Behind a small robot's round face, one piece must hold camera and laser at a fixed angle, and clamp the face to its housing. Datum: where the lens's axis meets the face's outer surface; z along the lens's view, y up.

- Housing ledge: its flat back passes through y = 2.7, z = -9.8, its normal leaning 7.3 degrees from z toward +y. Round that point it spans radii of 16.7 to 20.5 mm, with a notch 3.3 mm wide at the bottom and one 6 mm wide at the top, out to a radius of 18.2 mm, through which the laser passes.
- Face: two 2 mm screws, square to the ledge, crossing its plane at x = ±13, y = 5.2. A circuit board of 16.3 mm radius, centred on the ledge, is clamped with it; it lies round the lens and is open 7 mm wide at the top for the laser.
- Camera board: two screws at x = ±15.5, y = -1; its front at z = -15.5. About 10 g, 1.3 W of heat.
- Laser: 6 x 10 mm, glued into its seat, front at y = 15.0, z = -9.5, pointing 34.7 degrees below the lens's axis.
- 30,000 a year.

The angle between lens and laser decides where the dot falls in the picture, so both seats belong in one moulding. PC-ABS keeps its shape beside the warm camera better than plain ABS.

The base is a ring 2 mm thick and about 39 mm across, flat against the ledge. Its 26 mm opening lets the lens through and leaves a rim under the circuit board. A 3 mm key in the ledge's bottom notch stops it from turning.

I draw it from the mould along the lens's axis, so the two camera posts come out straight. The face screws then stand 7.3 degrees askew, and their holes are 0.4 mm longer than wide to let them pass.

The laser lies in a 6.2 mm bore at 34.7 degrees, which would normally need a slide. I open the upper half of the seat to one side and the lower half to the other, so the two mould halves form it between them. The seat's halves overlap by only 0.8 mm along the laser, and 0.2 mm of play then lets it tip up by over 8 degrees. So it must be pressed into the lower half, which bears 6.5 mm of its length at the right angle, until the glue has set.

The part in build123d (millimetres):

```python
"""Camera bracket. In the camera's frame. Its ring lies flat behind the face's ledge, askew to the mould's pull."""

import math
from build123d import *

THIN = 1.5  # inner walls
DRAFT = 0.6
PILOT = 1.6
CLEAR = 2.3
BOSS = 4.6
FACE_AT, FACE_TILT = (-43.9, 0, 18.3), 35
FACE_R = 18.5
FACE_HIGH = 6.2
FACE_BALL = (FACE_R**2 + FACE_HIGH**2) / (2 * FACE_HIGH)
LEDGE_Z = -3.4
KEY_W = 3
KEY_R = 18.2
LENS_Y = -3.9
LASER_Y = 6.3
FACE_SCREW = (13, 2.5)
LENS_LEAN = math.degrees(math.asin(-LENS_Y / FACE_BALL))  # the lens stands square in the dome, below its middle
CAMERA_TILT, LASER_TILT = FACE_TILT - LENS_LEAN, -7  # 76 degrees of view from top to bottom show the floor from 0.3 m on, and the dot at 0.5 m
CAMERA_Z = -15.5
CAMERA_SCREW = (15.5, -1)
BRACKET_R, BRACKET_HOLE_R, BRACKET_THICK = 20, 13, 2
LASER_D, LASER_BORE, LASER_L, LASER_BACK, LASER_DROP = 6, 6.2, 10, 9.6, 0.5  # LASER_BACK: behind the face's surface
LASER_GRIP, LASER_SEAT_Y, LASER_PASS = -17, (11.5, 25), (16.2, 20.8)  # its seat in the bracket
X, Y, Z = Vector(1, 0, 0), Vector(0, 1, 0), Vector(0, 0, 1)


def slope(degrees):
    return math.tan(math.radians(degrees))


def looking(origin, tilt):
    """A frame in the body whose z looks ahead and up by tilt."""
    return Plane(origin, x_dir=-Y, z_dir=(-X).rotate(Axis.Y, tilt))


def cap_z(x, y, depth=0.0):
    """Height of the face's surface over its rim."""
    return FACE_HIGH - FACE_BALL + math.sqrt((FACE_BALL - depth) ** 2 - x * x - y * y)


FACE = looking(FACE_AT, FACE_TILT)
CAMERA = looking(FACE.from_local_coords((0, LENS_Y, cap_z(0, LENS_Y))), CAMERA_TILT)
LASER = looking(FACE.from_local_coords((0, LASER_Y - LASER_DROP, cap_z(0, LASER_Y))), LASER_TILT).offset(-LASER_BACK)


def seen_from(frame, other):
    """The other frame, in the coordinates of the first."""
    return Plane(frame.location.inverse() * other.location)


def post(d, tip, root, at=(0, 0), draft=DRAFT):
    """A round boss, or the pin that cores a hole: d across at its tip, and wider toward its root."""
    way = math.copysign(1, root - tip)
    plane = Plane((*at, tip), x_dir=(0.6, 0.8, 0), z_dir=Z * way)
    if not draft:
        return Solid.make_cylinder(d / 2, abs(root - tip), plane)
    return Solid.make_cone(d / 2, d / 2 + abs(root - tip) * slope(draft), abs(root - tip), plane)


def block(size, tip, root, at=(0, 0), corner=0.0, draft=DRAFT):
    """A rib, pad or pocket: size at its tip, and wider toward its root."""
    with BuildPart() as solid:
        for z, grow in ((tip, 0), (root, abs(root - tip) * slope(draft))):
            with BuildSketch(Plane.XY.offset(z)), Locations(at):
                if corner:
                    RectangleRounded(size[0] + 2 * grow, size[1] + 2 * grow, corner + grow)
                else:
                    Rectangle(size[0] + 2 * grow, size[1] + 2 * grow)
        loft(ruled=True)
    return solid.part.solid()


def pilot(mouth, floor, at, d=PILOT, draft=0):
    """The hole for a thread-forming screw, with its lead-in."""
    way = math.copysign(1, floor - mouth)
    return [post(d, floor, mouth, at, draft), post(d, mouth + way * 0.3, mouth - way * 0.05, at, 40)]


def pair(x, y):
    return [(x, y), (-x, y)]


def laser_pass():
    """In the camera's frame: the plane from the back of the lower half of the laser's seat to the front of its upper half."""
    back, front = Vector(0, LASER_PASS[0], LASER_GRIP + 0.15), seen_from(CAMERA, FACE).offset(LEDGE_Z - 0.15)
    return Plane(back, x_dir=X, z_dir=X.cross(front.intersect(Axis((0, LASER_PASS[1], 0), Z)) - back))


face, laser = seen_from(CAMERA, FACE), seen_from(CAMERA, LASER)
front, back, deep = face.offset(LEDGE_Z), face.offset(LEDGE_Z - BRACKET_THICK), LASER_GRIP - 1
middle, squash = front.origin.Y, front.z_dir.Z
screws = [tuple(face.from_local_coords((*at, LEDGE_Z - BRACKET_THICK / 2)))[:2] for at in pair(*FACE_SCREW)]
with BuildPart() as bracket:
    add(block((2 * BRACKET_R - 1, 2 * BRACKET_R * squash), deep, 0, (0, middle), BRACKET_R * squash - 0.5, 1).split(back, keep=Keep.TOP))
    opening = post(2 * BRACKET_HOLE_R, 0, deep, (0, middle - 0.8), 1)
    add(opening.cut(*[post(6, deep - 1, 1, at, 1) for at in screws]), mode=Mode.SUBTRACT)
    add([post(BOSS + 0.4, CAMERA_Z, 0, at, 1) for at in pair(*CAMERA_SCREW)])
    add(block((LASER_D + 2 * THIN, LASER_SEAT_Y[1] - LASER_SEAT_Y[0]), LASER_GRIP, 0, (0, sum(LASER_SEAT_Y) / 2), 2, 1))
    split(bisect_by=front, keep=Keep.BOTTOM)
    key = face.from_local_coords((0, 1 - KEY_R, LEDGE_Z))
    add(block((KEY_W, 1.4), key.Z + 1.2, key.Z - 0.8, (0, key.Y), 0.4, 1))
    add(laser * post(LASER_BORE, 2, -LASER_L - 4, draft=0), mode=Mode.SUBTRACT)
    window, at = (LASER_BORE + 0.1, LASER_PASS[1] - LASER_PASS[0]), (0, sum(LASER_PASS) / 2)
    add(block(window, LASER_GRIP - 0.5, LEDGE_Z, at).split(laser_pass(), keep=Keep.TOP), mode=Mode.SUBTRACT)
    add(block(window, LASER_GRIP + 6, deep, at).split(laser_pass(), keep=Keep.BOTTOM), mode=Mode.SUBTRACT)
    add([block((CLEAR, CLEAR + 0.4), 0, deep, at, 1.1, 0) for at in screws], mode=Mode.SUBTRACT)
    add([hole for at in pair(*CAMERA_SCREW) for hole in pilot(CAMERA_Z, CAMERA_Z + 5.4, at)], mode=Mode.SUBTRACT)

result = bracket.part
```
